Design the outer lid of the gear case that swings as a robot vacuum's right wheel arm. Positions are forward and up from the axle, then outboard of the case's rim, in mm. The case is closed by three 2.2 mm screws at (-15.5, 15.5), (15.5, -15.5) and (49, 3.5). Two 2 mm gear pins stand 21.6 and 35.1 from the axle on a line rising forward at 21°, and end 4.2 and 6.2 outboard; their wheels have 10.8 radius and end 2.3 and 5.0 outboard. The motor's pinion lies on that line at 48.6 and ends 5.2 outboard. The outer edge of the case's rim runs 13 from that line, from the axle to the pinion, and 20.6 from the axle round the output gear. The output gear at the axle has a 4.16 bore, 3.6 deep, whose mouth is 2.2 outboard. A spring loop pulls rearward with 8.8 N at (48.8, 34.8), 1.5 outboard. At full drop about 7 N must land on a chassis ledge 7.9 to 12.3 outboard, which meets the arm under (22.3, 18.1). A wall stands 12.8 outboard at its foot and 12.5 at that height. Yearly need: 50,000.

Gear centres, a steady spring pull and a stop all meet in this lid, so it is moulded in nylon with 30% glass, which creeps less than plain nylon. Walls are 1.6 mm, and 1.5 mm at the ridge's sides. The recess for the front screw's head thins one side to 0.5 mm, over a patch 4 mm wide.

Over the output gear's outer part it is a flat plate. A ridge 25.8 mm wide runs from the axle over both pins to the motor's pinion and rises to 7.1 mm, which covers the taller wheels. Posts inside take the ends of both pins in 2.04 mm holes. A 4 mm stub enters the output gear's bore as its outer bearing, and the stub's shoulder leaves 0.15 mm of end play.

The spring's loop drops over an open horn 3 mm thick, whose beak keeps it on. At the horn's base the pull bends it with 8.8 × 3.8 / 8.6 = 4 MPa.

A 6 mm peg reaches 11.8 mm outboard to land on the ledge, 0.7 mm short of the wall. Everything draws in one direction, so the injection mould needs no slides.

CAD program (CadQuery, mm):

```python
"""Right gear lid. x runs rearward and y up, with the axle at (4.5, 32.5); outboard is -z, with the case's rim at -127.4.
It is drawn as the left lid, with outboard at +z, and mirrored at the end."""

import math
import cadquery as cq

THIN = 1.6
DRAFT = 1
FINE_DRAFT = 0.6
THIN_CORNER = 0.8
SMALL_CLEAR = 2.5
MODULE = 0.5
PINION = 12
WHEEL = 42
OUT_MODULE, OUT_WHEEL = 0.6, 60
STAGE, OUT_STAGE = MODULE * (PINION + WHEEL) / 2, OUT_MODULE * (PINION + OUT_WHEEL) / 2
FACE = 2.4
GEAR_PIN = 2
PIN_L = 10
TYRE_R = 32.5
AXLE = (4.5, TYRE_R)
ARM_ANGLE = 159
ARM_RIM = 127.4
ARM_OUT = 134.5
ARM_R = 13
ARM_BIG_R = 20.6
ARM_SCREWS = [(-11, 17), (20, 48), (-44.5, 36)]
SPRING_Y = (-44.3, 38)
SPRING_Z = 67.3
HORN = 3
ARM_PEG, PEG_D, PEG_X = (-17.8, 50.6), 6, 139.2  # it lands on the chassis when the wheel drops
SECOND_LEVEL = 127.3
FIRST_LEVEL = 130
ARM_PIN_X = (123.6, 121.6)  # feet of the first and the second gear's pin


def polar(r, angle, about=(0, 0)):
    return about[0] + r * math.cos(math.radians(angle)), about[1] + r * math.sin(math.radians(angle))


SECOND_PIN, FIRST_PIN = (polar(OUT_STAGE + k * STAGE, ARM_ANGLE, AXLE) for k in range(2))
ARM_L = OUT_STAGE + 2 * STAGE  # from the axle to the drive motor


def level(z):
    return cq.Workplane("XY", origin=(0, 0, z))


def discs(d, centres, z0, z1, slope=DRAFT):
    """Discs that lie at z0 and narrow by their draft on the way to z1."""
    if not slope:
        return level(z0).pushPoints(centres).circle(d / 2).extrude(z1 - z0)
    height = abs(z1 - z0)
    end_r = d / 2 - height * math.tan(math.radians(slope))
    cone = cq.Solid.makeCone(d / 2, end_r, height, cq.Vector(0, 0, 0), cq.Vector(0, 0, z1 - z0))
    return level(z0).pushPoints(centres).eachpoint(lambda loc: cone.moved(loc))


def arm(r, z0, z1, slope=DRAFT):
    """The taut outline round the axle and the drive motor, narrowing from z0 to z1."""
    middle = polar(ARM_L / 2, ARM_ANGLE, AXLE)
    return (
        cq.Workplane("XY", origin=(*middle, z0))
        .slot2D(ARM_L + 2 * r, 2 * r, ARM_ANGLE)
        .extrude(z1 - z0, taper=slope)
    )


roof, seat = ARM_OUT - THIN, ARM_RIM + 4
floor = ARM_RIM + THIN

lid = (
    arm(ARM_R, ARM_RIM, floor)
    .union(discs(2 * ARM_BIG_R, [AXLE], ARM_RIM, floor))
    .union(discs(5.2, ARM_SCREWS, ARM_RIM, floor))
    .union(arm(ARM_R - 0.1, ARM_RIM, ARM_OUT, FINE_DRAFT).faces(">Z").edges().chamfer(0.6))
)

# fillet round the arm's foot, where it stands on the big disc
foot = (
    level(ARM_RIM)
    .rect(200, 200)
    .extrude(THIN)
    .union(arm(ARM_R - 0.1, ARM_RIM, seat, FINE_DRAFT))
    .edges(cq.selectors.BoxSelector((-90, -90, floor - 0.1), (90, 90, floor + 0.1), boundingbox=True))
    .fillet(THIN_CORNER)
    .intersect(discs(2 * ARM_BIG_R - 1, [AXLE], ARM_RIM, seat))
)
lid = lid.union(foot).union(discs(5, ARM_SCREWS, ARM_RIM, seat))

# horn for the spring's loop: its rounded head, then the stem and the two flanks of its root
y, z = SPRING_Y[0], SPRING_Z
horn = (
    level(ARM_RIM)
    .moveTo(y, z - 1.3)
    .lineTo(y, z + 1.8)
    .tangentArcPoint((-0.8, 0.8))
    .lineTo(y - HORN - 0.6, z + 2.6)
    .tangentArcPoint((-0.5, -0.5))
    .lineTo(y - HORN - 1.1, z + 1.4)
    .lineTo(y - 0.8, z - 1.3)
    .close()
    .extrude(HORN, taper=DRAFT)
)
for corners in (
    [(y - HORN, z - 7), (y, z - 7), (y, z + 1.4), (y - HORN, z + 1.4)],
    [(y - 7.5, z - 12), (y, z - 7), (y - HORN + 0.9, z + 1.2)],
    [(y - 7.5, z - 12), (y + 5, z - 7), (y - HORN, z - 1.88)],
):
    horn = horn.union(level(ARM_RIM).polyline(corners).close().extrude(HORN, taper=DRAFT))
lid = lid.union(horn)

lid = lid.cut(arm(ARM_R - THIN, ARM_RIM, roof, FINE_DRAFT).faces(">Z").edges().fillet(THIN_CORNER))
lid = lid.union(discs(4.4, [SECOND_PIN], SECOND_LEVEL + FACE + 0.1, roof, -DRAFT))
lid = lid.union(discs(4.4, [FIRST_PIN], FIRST_LEVEL + FACE + 0.1, roof, 0))

# the output gear's outer bearing
bearing = (
    cq.Workplane("XZ", origin=(*AXLE, 0))
    .polyline([
        (0, ARM_RIM - 1),
        (1.7, ARM_RIM - 1),
        (2, ARM_RIM - 0.7),
        (2, FIRST_LEVEL - 0.25),
        (3, FIRST_LEVEL - 0.25),
        (3.1, roof),
        (0, roof),
    ])
    .close()
    .revolve(360, (0, 0, 0), (0, 1, 0))
)
lid = lid.union(bearing).cut(discs(2.6, [AXLE], ARM_OUT, FIRST_LEVEL + 1))

lid = lid.union(discs(PEG_D, [ARM_PEG], ARM_OUT, PEG_X, FINE_DRAFT))
lid = lid.cut(discs(2.6, [ARM_PEG], PEG_X, ARM_OUT + 0.5))

# blind holes; the pins are shut in between the case and its lid
for centre, pin_foot in zip((FIRST_PIN, SECOND_PIN), ARM_PIN_X):
    lid = lid.cut(discs(GEAR_PIN + 0.04, [centre], pin_foot - 0.1, pin_foot + PIN_L + 0.1, 0))

lid = lid.cut(discs(SMALL_CLEAR, ARM_SCREWS, ARM_RIM, ARM_OUT, 0))
lid = lid.cut(discs(4.8, ARM_SCREWS, seat, ARM_OUT, -DRAFT))

result = lid.mirror("XY")
```
